- One of two side plates that carry the pivot of a robot arm's two linear drives behind its column. The other is its mirror image.
- Datum: the pivot axis, horizontal. A steel boss of Ø46 lies on it and passes through the plate.
- At the column, a fin 10 mm thick has four M8 threads, 323 mm in front of the axis and 25, 57, 89 and 121 mm above it. The plate lies on the fin's outer face and is joined to it for good.
- Outboard of that face 45 mm are free.
- Worst load: one drive pulls and the other pushes, each with 2.2 kN and for moments 3.5 kN, 85 mm to either side of the middle plane. The two plates stand 54 mm apart, so this one takes 6.9 kN at the boss, and for moments 11 kN, up or down.
- Needed: one a year.

The plate is a cantilever: 6.9 kN at 323 mm is 2.2 kN·m at the fin. Flat 4 mm sheet would be slender along its edges, so I fold a lip outward along both, 24 mm high overall. The result is a tapered channel, 130 mm deep in its web at the column and closing to a 30 mm radius round the boss, as the moment does. With the screw holes taken off, the section at the fin has about 20,000 mm³, so the stress is near 110 MPa, and 180 MPa in the short peaks, against 235 MPa at yield.

S235 is laser-cut and folded, with an inside bend radius of 4 mm, and welds to fin and boss. The 46.4 mm hole leaves a small gap round the boss for that weld. Four 9 mm holes take M8 screws, which hold the plate true while it is welded. The lips use 24 of the 45 mm that are free.

The model, in CadQuery:

```python
"""Near bracket. The origin lies on the pivot axis, in the face that meets the fin; x runs back from the column, y up and z outboard.
TRUNNION is the pivot axis; it and the bracket's root, low, high and screw places count from the column's axis and the floor."""

from math import asin, atan2, cos, degrees, radians, sin, sqrt
import cadquery as cq

TRUNNION = cq.Vector(410, 0, 725)
CLEAR = {3: 3.4, 4: 4.5, 5: 5.5, 6: 6.6, 8: 9, 10: 11, 12: 13.5}
WELD_GAP = 0.4
BRACKET_T, BRACKET_BEND, BRACKET_LIP, BRACKET_END_R = 4, 4, 24, 30
BRACKET_ROOT, BRACKET_LOW, BRACKET_HIGH, BRACKET_LIP_END = 72, 734, 864, 40
BRACKET_SCREWS = [(87, 750 + 32 * k) for k in range(4)]
BOSS_D = 46


def polar(r, angle, z=0.0):
    return cq.Vector(r * cos(radians(angle)), r * sin(radians(angle)), z)


def bracket_edges():
    """The web's lower and upper edge about the trunnion: its corner at the root, and its lip's start, heading, outward way and length."""
    out = []
    for z, side in ((BRACKET_LOW, -1), (BRACKET_HIGH, 1)):
        root = cq.Vector(BRACKET_ROOT - TRUNNION.x, z - TRUNNION.z, 0)
        heading = degrees(atan2(-root.y, -root.x) + side * asin(BRACKET_END_R / root.Length))
        out.append((root, root + polar(4 * (side < 0), heading), polar(1, heading), polar(side, heading + 90), sqrt(root.Length**2 - BRACKET_END_R**2) - BRACKET_LIP_END))
    return out


edges = bracket_edges()
(low, _, low_heading, low_outward, _), (high, _, high_heading, high_outward, _) = edges
outer = BRACKET_BEND + BRACKET_T
low_end, high_end = low_outward * BRACKET_END_R, high_outward * BRACKET_END_R
tip = (low_heading + high_heading).normalized() * BRACKET_END_R

# web
part = (
    cq.Workplane("XY")
    .moveTo(low.x, low.y)
    .lineTo(low_end.x, low_end.y)
    .threePointArc((tip.x, tip.y), (high_end.x, high_end.y))
    .lineTo(high.x, high.y)
    .close()
    .extrude(BRACKET_T)
)

# bent lips, drawn with x outward and y along the part's z
c = cos(radians(45))
for side, (_, start, heading, outward, length) in zip((-1, 1), edges):
    lip = (
        cq.Workplane(cq.Plane(start, outward, heading * side))
        .moveTo(0, 0)
        .threePointArc((outer * c, outer - outer * c), (outer, outer))
        .lineTo(outer, BRACKET_LIP)
        .lineTo(BRACKET_BEND, BRACKET_LIP)
        .lineTo(BRACKET_BEND, outer)
        .threePointArc((BRACKET_BEND * c, outer - BRACKET_BEND * c), (0, BRACKET_T))
        .close()
        .extrude(side * length)
    )
    part = part.union(lip)

# boss and screw holes
boss = cq.Workplane("XY").circle((BOSS_D + WELD_GAP) / 2).extrude(BRACKET_T, both=True)
screws = (
    cq.Workplane("XY")
    .pushPoints([(x - TRUNNION.x, z - TRUNNION.z) for x, z in BRACKET_SCREWS])
    .circle(CLEAR[8] / 2)
    .extrude(BRACKET_T, both=True)
)

result = part.cut(boss).cut(screws)
```
